Close the top of a robot's right upper arm against mist and fingers. The arm is a box 160 mm wide and 72 mm deep outside, with corner radii of 7 mm on the inner side and 15 mm on the outer; its inner wall is 3 mm sheet, folded out at front and rear to 20 mm from the inner face, its outer cover is 1.5 mm and makes up the rest, and both end 87 mm above the shoulder's axis. Three M4 screws are available, all 75 mm above that axis: two through the inner wall, 45 mm to either side, and one through the rear wall, 40 mm out from the inner face. The arm swings from 30 degrees back to 90 degrees forward under the head, whose lowest screws end 164 mm above the axis. A hand may knock it with 50 N. We build 12 a year.

The cap must fit inside two sheets of different thickness and take screws from two directions. That is a shape for printing: PA12 powder, painted white.

A collar reaches 22 mm down into the arm, stepped to follow the 3 mm wall's folded sides and the 1.5 mm cover with 0.3 mm of play; on the inner wall's flat face, where two screws draw it up, it lies without any. It carries three bosses, 11 mm across, for melted-in M4 inserts, so the cap also ties wall and cover together.

Above the joint the cap goes straight up for 8 mm, then slopes in to 112 x 56 mm at its top, 42 mm above the arm's end. The farthest corner swings on a radius of 141 mm, which leaves 23 mm under the head's screws.

It is hollow, with a 2.5 mm roof. A knock lands on one spot, so the roof is taken as a strip across its 56 mm that is also 56 mm wide and rests on its ends: 50 N puts 700 N mm on 58 mm³, about 12 MPa, where printed PA12 bears some 45. The top edges are rounded by 4 mm for wiping.

The part in CadQuery (millimetres):

```python
"""Arm cap right."""

import cadquery as cq

SIDES = (1, -1)
ARM_HALF = 80
ARM_DEPTH = 72
ARM_R = 15
BACK_R = 7
ARM_TOP, BACK_T, BACK_DEPTH, COVER_T = 87, 3, 20, 1.5
CAP_H = 42
CAP_HALF = 56
CAP_DEPTH = 56
ARM_WALL = 2.5
SPIGOT_H = 22
ARM_SCREW_X, ARM_SCREW_IN, COVER_SCREW_Y, ARM_PLAY = 45, 12, 40, 0.3

CAP_HOLES = [(s * ARM_SCREW_X, ARM_TOP - ARM_SCREW_IN) for s in SIDES]
COVER_HOLE = (COVER_SCREW_Y, ARM_TOP - ARM_SCREW_IN)


def arm_section(half=ARM_HALF, depth=ARM_DEPTH, wall=0):
    return (
        cq.Sketch()
        .push([(0, depth / 2)])
        .rect(2 * (half - wall), depth - 2 * wall)
        .reset()
        .vertices(">Y")
        .fillet(ARM_R - wall)
        .reset()
        .vertices("<Y")
        .fillet(max(BACK_R - wall, 1))
        .reset()
    )


def prism(section, z, height):
    return cq.Workplane("XY", origin=(0, 0, z)).placeSketch(section).extrude(height)


def taper(bottom, top, z, height):
    return (
        cq.Workplane("XY", origin=(0, 0, z))
        .placeSketch(bottom, top.moved(cq.Location(cq.Vector(0, 0, height))))
        .loft(ruled=True)
    )


def insert_cylinders(d, depth):
    """Cylinders that go inward from the seats of the three inserts."""
    back = cq.Workplane("XZ", origin=(0, BACK_T, 0)).pushPoints(CAP_HOLES).circle(d / 2).extrude(-depth)
    cover = cq.Workplane("YZ", origin=(-ARM_HALF + COVER_T, 0, 0)).pushPoints([COVER_HOLE]).circle(d / 2).extrude(depth)
    return back.union(cover)


def add_spigot(cap):
    """The collar by which the cap sits in the arm, with bosses and holes for its three inserts."""
    z = ARM_TOP - SPIGOT_H
    front = cq.Workplane("XY", origin=(0, BACK_DEPTH + 1, z)).box(
        2 * ARM_HALF, ARM_DEPTH, SPIGOT_H, centered=(True, False, False)
    )
    return (
        cap.union(prism(arm_section(ARM_HALF - ARM_PLAY, wall=BACK_T), z, SPIGOT_H))
        .union(prism(arm_section(wall=COVER_T + ARM_PLAY), z, SPIGOT_H).intersect(front))
        .cut(prism(arm_section(wall=BACK_T + ARM_WALL), z, SPIGOT_H))
        .union(insert_cylinders(11, 9))
        .cut(insert_cylinders(5, 9))
    )


def make_arm_cap_left():
    room = BACK_T + ARM_WALL
    cap = (
        taper(arm_section(), arm_section(CAP_HALF, CAP_DEPTH), ARM_TOP + 8, CAP_H - 8)
        .faces(">Z")
        .edges()
        .fillet(4)
        .union(prism(arm_section(), ARM_TOP, 8))
        .cut(prism(arm_section(wall=room), ARM_TOP, 8))
        .cut(
            taper(
                arm_section(wall=room),
                arm_section(CAP_HALF + 2, CAP_DEPTH + 2, room),
                ARM_TOP + 8,
                CAP_H - ARM_WALL - 8,
            )
        )
    )
    return add_spigot(cap)


def make_arm_cap_right():
    return make_arm_cap_left().mirror("XZ")


result = make_arm_cap_right()
```
